A pipe is needed to empty a steam chamber through its floor to a drain cock at the back. Take the centre of the chamber floor's inside face as the datum, with y to the rear and z up.

The floor is 4 mm thick there and has a 16.2 mm hole on the z axis. At the far end the cock's socket has a 16.2 mm bore, 10 mm deep, on a level axis at z = −86 mm. The bore's shoulder is at y = 259 mm. 

The pipe sees steam and boiling water at up to 134 °C and 0.22 MPa, and a water test at 0.33 MPa. It must pass five litres within two minutes and be joined tight at both ends. Yearly need: 600.

Both holes take a 16 mm pipe with 0.1 mm all round, which suits a TIG weld. I choose 304 stainless tube with a 1.5 mm wall. Pressure doesn't decide the wall: 0.33 × 8 / 1.5 is under 2 MPa.

The bore is 13 mm, or 133 mm². With at least 86 mm of head the water could run at 1.3 m/s; at half that, for losses, five litres take about a minute.

One bend joins the two axes, so there is no elbow and no weld between the ends. Its centreline radius is 40 mm, 2.5 times the diameter. That leaves 46 mm straight at the chamber's end and 219 mm toward the socket, enough for the bender's clamp. The pipe starts flush with the chamber floor, so no edge holds water back. The long leg is level, as the socket asks, so a little water stays in it after draining.

The part in build123d (millimetres):

```python
"""Drain pipe, from the centre of the chamber floor's inside face; z is up, and x runs to the rear, as y does in the brief."""

from math import radians, sin, tan
from build123d import *

DECK = 735
AXIS = (78, -15)
CHAMBER = 515
RIM_TOP = DECK + 6
SUMP = RIM_TOP - CHAMBER
PIPE_D = 16
PIPE_WALL = 1.5
PIPE_BEND = 40
DRAIN_Z, DRAIN_END, UNION_L, UNION_SEAT = 140, 272, 38, 10


def path(points, close=False):
    """Straight lines through (x, y), rounded where a point has a radius as its third number."""
    edges, ends = [], [Vector(*p[:2]) for p in points]
    for i, p in enumerate(points):
        if len(p) == 2:
            edges.append([ends[i]])
            continue
        a, b = ((ends[k % len(ends)] - ends[i]).normalized() for k in (i - 1, i + 1))
        half = radians(a.get_angle(b)) / 2
        edges.append([ends[i] + a * p[2] / tan(half), ends[i] + (a + b).normalized() * p[2] * (1 / sin(half) - 1), ends[i] + b * p[2] / tan(half)])
    lines = [Edge.make_line(a[-1], b[0]) for a, b in zip(edges, edges[1:] + edges[:close])]
    return Wire(lines + [Edge.make_three_point_arc(*e) for e in edges if len(e) == 3])


DRAIN_PIPE = [(0, 0), (0, DRAIN_Z - SUMP, PIPE_BEND), (DRAIN_END - UNION_L + UNION_SEAT - AXIS[1], DRAIN_Z - SUMP)]
points = DRAIN_PIPE
d = PIPE_D
wall = PIPE_WALL

line = Plane.XZ * path(points)
with BuildPart() as pipe:
    with BuildSketch(Plane(line @ 0, z_dir=line % 0)):
        Circle(d / 2)
        if wall:
            Circle(d / 2 - wall, mode=Mode.SUBTRACT)
    sweep(path=line)

result = pipe.part
```
